The front caster of a 2.7 kg floor robot swivels on a vertical stem, for which 60,000 pieces a year are needed. Take the lower mouth of the chassis bearing as z 0: its plastic bore is 4.25 mm in diameter and runs up to z 10, with a space 9.5 mm across above it, the hole of a counterweight that is put on after the caster and its fastening. The caster's acetal fork has a 3.92 mm bore from z −5.5 to −0.1 and must turn with the stem. Beneath, an 18 mm roller turns on an axis at z −16, 6 mm to one side. The stem carries 5 N upward, and up to 22 N sideways at z −18 when the robot meets a sill; mop water may reach it.

Sideways load decides the diameter. At the bearing's mouth the moment is 22 x 18 = 396 N mm, and a 4 mm round sees 32 x 396 / (π x 4³) = 63 MPa, modest for steel.

A headed pin is the cheapest form in this quantity: one blow in soft C10C wire, with no turning. The 4 mm shank presses into the fork with 0.08 mm of interference and turns in the bearing with 0.25 mm of play. The head, 7 mm across and 1.5 mm high, bears under the fork and stops it from dropping off. It ends at z −7; the roller's top under the head's edge is at z −7.35, so a head 0.5 mm thicker would touch.

Above the bearing a rolled groove, 3.2 mm in diameter and 0.65 mm wide, takes a standard retaining clip. The upper end is chamfered for pressing in. A 5 µm zinc coat resists the damp.

CAD program (FreeCAD, mm):

```python
"""Caster stem. z runs up from the floor; the lower mouth of the bearing, z 0 in the brief, is at z 25 here."""

import FreeCAD as App
import Part
from FreeCAD import Vector

CLIP_D = 3.2
CLIP_T = 0.6
STEM_D = 4
STEM_Z = (19.5, 35)


def turned(*points):
    """A profile of (radius, z) revolved about z; its seam lies in front."""
    profile = Part.makePolygon([Vector(0, r, z) for r, z in [*points, points[0]]])
    return Part.Face(profile).revolve(Vector(0, 0, 0), Vector(0, 0, 1), 360)


STEM_HEAD, STEM_TOP = (7, 1.5), STEM_Z[1] + 2.4

r, (z0, z1), head = STEM_D / 2, STEM_Z, STEM_HEAD[0] / 2
stem = turned((0, z0 - STEM_HEAD[1]), (head - 0.3, z0 - STEM_HEAD[1]), (head, z0 - STEM_HEAD[1] + 0.3), (head, z0), (r, z0), (r, z1 + 0.1), (CLIP_D / 2, z1 + 0.1),
              (CLIP_D / 2, z1 + 0.15 + CLIP_T), (r, z1 + 0.15 + CLIP_T), (r, STEM_TOP - 0.3), (r - 0.3, STEM_TOP), (0, STEM_TOP))

result = stem
Part.show(result)
```
